Hair winds itself round the side brushes of a robot vacuum and creeps into their bearings. On each brush a fixed spigot, 11 mm across, comes down 4.5 mm through a flat ceiling, and the brush's hub turns round it at 160 rpm. The hub's rim runs 2.2 mm below the ceiling and is hollow inside a diameter of 22.6 mm. Something has to block the way from that gap to the spigot without loading the small motor. It sees dust, hair and some mop water; 200,000 are needed each year.

A lip seal would rub all the time and cost torque. A ring of felt needs no contact with the hub: its fibres catch hair that gets past the rim.

The ring is 2 mm thick. Glued to the ceiling, it leaves 0.2 mm to the level of the rim, so the way in is nearly shut but nothing drags. Its outside is 22 mm, just smaller than the hub's hollow; if wet felt swells, it grows into the hollow and not against the turning rim.

The 11 mm hole fits round the spigot, which centres the ring. Both outlines are circles, so it is cut from sheet in one stroke.

CAD program (build123d, mm):

```python
"""Hair guard. Its lower face lies at z = 0, and the face that is glued to the ceiling at z = 2."""

from build123d import *

LEAN = 0.6  # draft of all moulded walls, degrees
SPIGOT_R = 5.5


def disc(r, *centres):
    with BuildSketch() as sketch:
        with Locations(*(centres or [(0, 0)])):
            Circle(r)
    return sketch.sketch


def prism(sketches, z0, z1, lean=LEAN, on=Plane.XY, r=0):
    """Extrusions that are drawn at z0 and lean inward toward z1, where r rounds their edges."""
    solids = []
    for face in (f for s in (sketches if isinstance(sketches, list) else [sketches]) for f in s.faces()):
        solid = Solid.extrude(Pos(0, 0, z0) * face, (0, 0, z1 - z0))
        if lean:
            walls = [f for f in solid.faces() if abs(f.normal_at().Z) < 0.01]
            solid = solid.draft(walls, Plane((0, 0, z0), z_dir=(0, 0, z1 - z0)), lean)
        if r:
            solid = solid.fillet(r, solid.faces().sort_by(Axis.Z)[-1 if z1 > z0 else 0].edges())
        solids.append(on.location * solid)
    return solids


def pad(sketches, z0, z1, lean=LEAN, on=Plane.XY, r=0):
    add(prism(sketches, z0, z1, lean, on, r))


with BuildPart() as felt:
    pad(disc(11) - disc(SPIGOT_R), 0, 2, 0)

result = felt.part
```
